- Goes between an upright aluminium bulkhead and the cover of the circuit board that runs a drone's spray pumps.
- Cover: 172 × 40 mm outside, corner radius 5, wall 2 mm.
- Four screws, 81 mm to each side of the centre and 15 mm above and below it, sit in bosses of 7.4 mm inside the cover's corners. The screws enter from behind, through 3.4 mm holes in the bulkhead. Stops of 5.4 mm diameter hold the rim 1.4 mm off the bulkhead.
- The board, 130 × 34 mm, is already mounted on 8 mm standoffs when the gasket is fitted.
- Two cable grommets are in the bulkhead by then too, level with the centre and 72 mm to each side of it. Their flanges inside the cover are 18.4 mm across and 1.5 mm thick, and the foam must lie clear of them.
- It sits beside pumps and hoses, so expect leaks of pesticide as well as hosing.
- One per aircraft, 20,000 a year.

The screws' holes in the bulkhead open inside the cover, so water from behind could follow the screws in without ever meeting the rim. The seal must therefore surround each stop as well as follow the rim.

I cut it from 2 mm closed-cell foam, which the stops squeeze to 1.4 mm. The outline is 175 × 43 mm, 1.5 mm beyond the cover on every side, and the strip is 5 mm wide, so the 2 mm wall lands near its middle. At the corners the window steps in and leaves pads around four 5.6 mm holes. At least 2.4 mm of foam remains between hole and window.

Between the long strips the window is 33 mm high and the board 34. The foam stretches over the board during fitting and then lies flat behind it. A larger window would have left less of the strip inside the rim.

CAD program (CadQuery, mm):

```python
"""Spray gasket."""

import cadquery as cq

GASKET_T = 2
COLLAR_D = 5.4
SPRAY_COVER = (172, 40)
SPRAY_COVER_HOLES = [(x, y) for x in (-81, 81) for y in (-15, 15)]


def make_spray_gasket():
    window = (
        cq.Workplane("XY")
        .box(2 * 75, 2 * 16.5, GASKET_T, centered=(True, True, False))
        .union(cq.Workplane("XY").box(2 * 82.5, 2 * 9.8, GASKET_T, centered=(True, True, False)))
        .edges("|Z")
        .fillet(1)
    )
    return (
        cq.Workplane("XY")
        .box(SPRAY_COVER[0] + 3, SPRAY_COVER[1] + 3, GASKET_T, centered=(True, True, False))
        .edges("|Z")
        .fillet(5)
        .cut(window)
        .faces(">Z")
        .workplane(origin=(0, 0, 0))
        .pushPoints(SPRAY_COVER_HOLES)
        .hole(COLLAR_D + 0.2)
    )


result = make_spray_gasket()
```
